- Endless track for one side of a 193 g desktop robot; 600 a year.
- Runs round two equal wheels, 54 mm between axles, which stand 13.4 mm above the desk.
- Wheel seats are 19 mm in diameter and 14.8 mm wide between flanges of 21.2 mm.
- Each seat has 15 grooves across it, 1.4 mm deep, 2.65 mm wide at the mouth, 1.6 mm at the bottom and 7 mm long, in the middle of its width.
- A fixed plate 2 mm thick fills the loop between the wheels, 0.3 mm in from the band's outer edge. Its lower edge lies 8.7 mm below the axles; its top edge is bowed, from about 10 mm above them beside the wheels to 12.3 mm in the middle. A stalk through the middle of the loop carries it, 20 mm long and from 5.6 mm below the axles to 3.2 mm above them. The belt should not rub on either.
- One wheel drives: 30 mN m running, 74 mN m stalled. Its shaft hangs on a small motor bush, which should carry no steady belt pull.
- Must grip desks and paper, turn on the spot, and be changed by hand with the wheels in place.

No steady pull means no friction drive, so the belt needs teeth. Forty of them at 4.35 mm match the 15 grooves. At stall the pull is 74 / 10.4 = 7.1 N; if one tooth took it all, its 2 x 6 mm root would see 0.6 MPa.

I compression mould it in natural rubber, which grips and stretches over the flanges. The mould has the running outline, with the upper run arched by 3.6 mm. The belt therefore sits without tension, and the arch holds 0.6 mm of spare length for spread in wheels and rubber.

The arch stands only while the upper run is slack. In the direction of travel in which the driven wheel pulls on that run, it draws straight and rubs on the plate: the taut band's inner face would lie 9.5 mm above the axles, and the plate reaches 12.3 mm, which is 2.8 mm too high. The 0.6 mm of spare length then passes to the lower run. With the desk beneath it, that run can only arch upward, by up to the same 3.6 mm. The plate's lower edge is only 0.8 mm away, so the band rubs there too; and the teeth would rise to 4.7 mm below the axles, 0.9 mm into the stalk.

I therefore ask the plate's designer for two changes. The plate moves 2.8 mm outward. Its inner face then lies 0.5 mm outside the band's edge, where neither run rubs on it. The stalk's underside rises to the height of the axles, which leaves a solid bar 3.2 mm thick. Only between the hull and the band, up to 0.5 mm from the band's inner edge, does the stalk keep its full height for its fixing.

A rise to 4 mm below the axles would leave 0.7 mm over the teeth, which is too little, because the pull also stretches the band. The robot weighs 1.9 N, so one track pulls with about 1 N before it slips on the desk. Rubber with a modulus of about 2 MPa then stretches by 1 / (1.6 x 14.6 x 2) = 2.1%, which is 1.9 mm over the 87 mm of upper run and idler. With the 0.6 mm, the lower run has 2.5 mm to spare and arches by about 7 mm. Its teeth come to about 1 mm below the axles, and so stay clear of the raised stalk by that much. A jammed track, with up to 7.1 N, stretches further and can still lift the teeth onto the stalk, so this gap must be tried on the first robot, driving both ways and turning. The belt suits both changes as it is, but it depends on them: with the plate and stalk where the brief puts them, it rubs.

The band is 1.6 mm thick and 14.6 mm wide, 0.1 mm clear of each flange. Twenty lugs 2.3 mm high make up the axle height. Their crowns follow the loop, so they lie flat on the desk. Their ends slope from 13.2 mm wide at the foot to 7 mm at the crown, which eases release from a mould that parts in the belt's middle plane.

CAD program (CadQuery, mm):

```python
"""Track belt. Moulded in its running outline, so that the upper run, while slack, keeps its bow without support. Its teeth carry the drive.

The origin lies midway between the axles, 13.4 mm above the desk, in the belt's middle plane; y points up.
"""

import math
import cadquery as cq

AXLE_Y = 27
SEAT_D = 19
BELT_T, BELT_W, BOW = 1.6, 14.6, 3.6
LUGS, LUG_H, LUG_L, LUG_W, LUG_TOP, LUG_PHASE = 20, 2.3, 4.8, 13.2, 7, 0.8
TEETH, GROOVES = 40, 15  # inner teeth of the belt and their grooves in a wheel
TOOTH_H, TOOTH_ROOT, TOOTH_TIP, TOOTH_W = 1.2, 2, 1.2, 6
BOW_R = (AXLE_Y**2 + BOW**2) / (2 * BOW)
BOW_ANGLE = math.asin(AXLE_Y / BOW_R)
PITCH_R = (AXLE_Y + BOW_R * BOW_ANGLE) / (math.pi * (TEETH / GROOVES - 1))


def track_line(r):
    """The loop at radius r round both axles, clockwise from the start of the bowed upper run."""
    x, y = AXLE_Y + r * math.sin(BOW_ANGLE), r * math.cos(BOW_ANGLE)
    return (
        cq.Workplane("XY")
        .moveTo(-x, y)
        .threePointArc((0, r + BOW), (x, y))
        .threePointArc((AXLE_Y + r, 0), (AXLE_Y, -r))
        .lineTo(-AXLE_Y, -r)
        .threePointArc((-AXLE_Y - r, 0), (-x, y))
        .wire()
    )


def stations(count):
    """Even places on the belt's pitch line, each with y pointing out of the loop."""
    line = track_line(PITCH_R).val()
    return [
        cq.Plane(line.positionAt(u), line.tangentAt(u), (0, 0, 1)).location
        for u in ((k / count + LUG_PHASE / LUGS) % 1 for k in range(count))
    ]


seat = SEAT_D / 2
back, land, root = seat + BELT_T - PITCH_R, seat - PITCH_R, 0.35
flare = root * (LUG_W - LUG_TOP) / 2 / LUG_H
foot, top, crown = LUG_W / 2 + flare, LUG_TOP / 2 - flare, back + LUG_H + root
lug = (
    cq.Workplane("ZY")
    .polyline([(-foot, back - root), (foot, back - root), (top, crown), (-top, crown)])
    .close()
    .extrude(LUG_L / 2, both=True)
    .val()
)
tooth = (
    cq.Workplane("XY")
    .polyline([
        (-TOOTH_TIP / 2, land - TOOTH_H),
        (TOOTH_TIP / 2, land - TOOTH_H),
        (TOOTH_ROOT / 2, land + 0.1),
        (-TOOTH_ROOT / 2, land + 0.1),
    ])
    .close()
    .extrude(TOOTH_W / 2, both=True)
    .val()
)
inside = track_line(seat).extrude(BELT_W, both=True)
outside = track_line(seat + BELT_T).extrude(BELT_W / 2, both=True)
tread = track_line(seat + BELT_T + LUG_H).extrude(BELT_W, both=True)
lugs = cq.Workplane("XY").pushPoints(stations(LUGS)).eachpoint(lambda loc: lug.moved(loc))
teeth = cq.Workplane("XY").pushPoints(stations(TEETH)).eachpoint(lambda loc: tooth.moved(loc))

belt = (
    outside.cut(inside)
    .union(lugs)
    .intersect(tread)  # the lugs' crowns follow the loop
    .union(teeth)
)

result = belt
```
